Front sheet of a swing-out control panel; it carries everything. Damp cabinet. 2,000 a year. Positions are x,y in mm from the front's lower left corner; slashes list several.

- Lenses 13x12: 55,335/350 91/116/141/166/191,346 46.5,301 188,309.5 39/78/161/200,258 114,73
- Pane 90x25: 118.5,302
- Serial shell 16.3x7.9: 184.5,170
- Keys 6.6: 90/109/128/147,272 118.5,216/244 104.5/132.5,230 188,295
- Switch bushes 6: 76,29.5/67 114/158,29.5
- Fuse necks 14, flats 13: 37,29.5/67
- Posts 11.7, flats 10.2: 179.95,73 199,20/39.05/73
- Latch bush 7: 12,207
- Clinch standoffs 4.2: 30/208,8/172/324 54,8/140 140,42 200,185 118.5,230 66/172,274 70/178.5,353 199,99 18.1,200.9
- Cover studs M3: 17.2/220.8,12/184.5/360
- Earth stud M4: 202,149

Hinges bolt to the right side, at x 228: 5.4 mm clinch nuts 13 behind the front, y 35/54/308/327, 100 N per hinge. The left 5 mm lies on a rail. The cover behind ends at y 378. A 0.25 mm plastic overlay, glued to the front, holds the lenses and the pane.

The sheet has to hold clinched hardware, carry the hinges and lie flat on a rail. I use 1.5 mm DC01, laser cut, bent and yellow zinc plated; at this volume a press tool for so many openings is not worth buying.

The face is 228 x 388 mm, so its 12 mm top flange passes beyond the cover's end. The left and lower edges stay flat, the left one for the rail. The top flange and its bend start at x 8, 3 mm clear of the rail. From x 0 the flange would stand 10.5 mm behind the sheet, across the 5 mm that the rail needs, and the face couldn't lie flat at that corner. Over those 8 mm the sheet ends flat at the bend line, y 385, and a 1 mm relief at the flange's end lets it fold freely.

The hinge nuts sit 13 mm back, so the right flange is 22 mm deep there, which leaves 9 mm of steel behind their centres. It drops to a 6 mm lip beside the three right-hand cover studs. The full flange would stand only 5.7 mm from the stud centres, tight for a nut driver.

Both bends have a 1.5 mm inside radius, and the corner between them is cut away so they fold freely. Lens and pane openings are 0.2 mm larger all round. Fuse and post holes keep flats, which stop those parts turning.

The part in CadQuery (millimetres):

```python
"""Faceplate."""

import math

import cadquery as cq

SHEET = 1.5
BEND_R = 1.5
BEND_OUT = BEND_R + SHEET
FACE_W, FACE_L, TOP_FLANGE, SIDE_FLANGE, SIDE_LIP = 228, 388, 12, 22, 6
FLANGE_SPANS = [(25, 172), (197, 337)]
FLANGE_X0 = 8  # the top flange starts here, clear of the 5 mm that lies on the rail
RELIEF = 0.5
STANDOFF_D, CLINCH_D, EARTH_STUD = 4.2, 5.4, (202, 149)
MENU_X, KEY_PITCH, ARROW_Y, ARROW_STEP = 118.5, 19, 230, 14
LOWER_ROW, UPPER_ROW, METER_ROW = 29.5, 67, 73
KEYS = [*[(MENU_X + KEY_PITCH * (i - 1.5), 272) for i in range(4)],
        *[(MENU_X + ARROW_STEP * i, ARROW_Y + ARROW_STEP * j) for i, j in ((0, 1), (-1, 0), (1, 0), (0, -1))], (188, 295)]
LAMPS = [(55, 350), (55, 335), *[(91 + 25 * i, 346) for i in range(5)], (46.5, 301), (188, 309.5),
         *[(x, 258) for x in (39, 78, 161, 200)], (FACE_W / 2, METER_ROW)]
TOGGLES = {"mode": (76, UPPER_ROW, 90), "supply": (158, LOWER_ROW, 0), "raise lower": (76, LOWER_ROW, 90)}  # x, y, way of the throw
RESET = (FACE_W / 2, LOWER_ROW)
FUSES = [(37, UPPER_ROW), (37, LOWER_ROW)]  # sensing, power
POST_X, POST_Y, POST_PITCH = 199, 20, 19.05  # each pair takes a double 4 mm banana plug
POSTS = [(POST_X - POST_PITCH, METER_ROW), (POST_X, POST_Y + POST_PITCH), (POST_X, METER_ROW), (POST_X, POST_Y)]  # red, yellow, white, white
DISPLAY, SERIAL, THUMB = (MENU_X, 302), (184.5, 170), (12, 207)
LAMP_WINDOW, DISPLAY_WINDOW, SERIAL_WINDOW = (10, 9, 1.5), (87, 22, 1), (19, 11, 1)  # wide, high, corner
PANE_LAP, PANE_PLAY = 1.5, 0.2  # panes lie in the steel, stuck behind the overlay
KEY_HOLE, SWITCH_HOLE = 7.5, 7
THUMB_HOLE = 7.2
FUSE_HOLE = (14.3, 13.3)
POST_HOLE = (12, 10.5)
HINGE_YS, HINGE_SCREW_PITCH, HINGE_SCREW_DROP = (44.5, 317.5), 19, 13
HINGE_SCREW_YS = [y + s * HINGE_SCREW_PITCH / 2 for y in HINGE_YS for s in (-1, 1)]
PAWL_W = 8
PAWL_STOP = (THUMB[0] + (PAWL_W + STANDOFF_D) / 2, THUMB[1] - (PAWL_W + STANDOFF_D) / 2)  # a standoff: it meets the arm when open, the tail when shut
COVER_X = 119
COVER_W = 194
STUD_OUT = 4.8
STUD_YS = (12, 184.5, 360)
RIM_STUDS = [(COVER_X + s * (COVER_W / 2 + STUD_OUT), y) for y in STUD_YS for s in (-1, 1)]
PILLARS = [(COVER_X + s * 89, y) for y in (8, 172, 324) for s in (-1, 1)]
CABLE_Y = 88
CLAMP_X = 199
CLAMP_REACH = 11
CLAMP_SCREW = (CLAMP_X, CABLE_Y + CLAMP_REACH)
PANEL_SCREWS = [(54, 8), (140, 42), (54, 140), (200, 185), (MENU_X, ARROW_Y), (66, 274), (172, 274), (70, 353), (178.5, 353)]
STANDOFFS = [*PILLARS, *PANEL_SCREWS, CLAMP_SCREW, PAWL_STOP]


def grown(window, by):
    return window[0] + 2 * by, window[1] + 2 * by, window[2] + by


def below():
    """The plane from which the cutters rise through the face."""
    return cq.Workplane("XY", origin=(0, 0, -TOP_FLANGE))


def flatted(d, flats):
    return below().circle(d / 2).extrude(2 * TOP_FLANGE).intersect(cq.Workplane("XY").box(flats, 2 * d, 4 * TOP_FLANGE))


def windows(points, wide, high, corner):
    return below().pushPoints(points).rect(wide, high).extrude(2 * TOP_FLANGE).edges("|Z").fillet(corner)


def flange_section(plane, edge, depth):
    """A bend and its flange, turned down from the face so that its outside lies at edge."""
    x, y, s = edge - BEND_OUT, -BEND_R, math.sqrt(0.5)
    return (
        cq.Workplane(plane)
        .moveTo(x, SHEET)
        .threePointArc((x + BEND_OUT * s, y + BEND_OUT * s), (edge, y))
        .lineTo(edge, SHEET - depth)
        .lineTo(edge - SHEET, SHEET - depth)
        .lineTo(edge - SHEET, y)
        .threePointArc((x + BEND_R * s, y + BEND_R * s), (x, 0))
        .close()
    )


lip = flange_section("XZ", FACE_W, SIDE_LIP).extrude(-(FACE_L - BEND_OUT))
top = flange_section("YZ", FACE_L, TOP_FLANGE).extrude(FACE_W - BEND_OUT - FLANGE_X0).translate((FLANGE_X0, 0, 0))
plate = cq.Workplane("XY").box(FACE_W - BEND_OUT, FACE_L - BEND_OUT, SHEET, centered=False).union(top).union(lip)

for y0, y1 in FLANGE_SPANS:
    plate = plate.union(
        cq.Workplane("XY", origin=(FACE_W - SHEET, y0, SHEET - SIDE_FLANGE))
        .box(SHEET, y1 - y0, SIDE_FLANGE - SIDE_LIP, centered=False)
    )
plate = plate.cut(
    cq.Workplane("YZ", origin=(FACE_W - SHEET, 0, 0))
    .pushPoints([(y, SHEET - HINGE_SCREW_DROP) for y in HINGE_SCREW_YS])
    .circle(CLINCH_D / 2)
    .extrude(SHEET)
)

holes = (
    below()
    .pushPoints(KEYS).circle(KEY_HOLE / 2)
    .pushPoints([RESET, *[t[:2] for t in TOGGLES.values()]]).circle(SWITCH_HOLE / 2)
    .pushPoints([THUMB]).circle(THUMB_HOLE / 2)
    .pushPoints(STANDOFFS).circle(STANDOFF_D / 2)
    .pushPoints([EARTH_STUD]).circle(2)
    .pushPoints(RIM_STUDS).circle(1.5)
    .extrude(2 * TOP_FLANGE)
)
lap = PANE_LAP + PANE_PLAY
relief_at = (FACE_W - BEND_OUT - RELIEF + SIDE_FLANGE / 2, FACE_L - BEND_OUT - RELIEF + SIDE_FLANGE / 2)
plate = (
    plate.cut(holes)
    .cut(windows(LAMPS, *grown(LAMP_WINDOW, lap)))
    .cut(windows([DISPLAY], *grown(DISPLAY_WINDOW, lap)))
    .cut(windows([SERIAL], *SERIAL_WINDOW))
    .cut(windows([relief_at], SIDE_FLANGE, SIDE_FLANGE, RELIEF / 2))
    .cut(windows([(FLANGE_X0, FACE_L - BEND_OUT)], 2 * RELIEF, 2 * RELIEF, RELIEF / 2))  # frees the bend's left end
)
for points, size in ((FUSES, FUSE_HOLE), (POSTS, POST_HOLE)):
    for x, y in points:
        plate = plate.cut(flatted(*size).translate((x, y, 0)))

result = plate
```
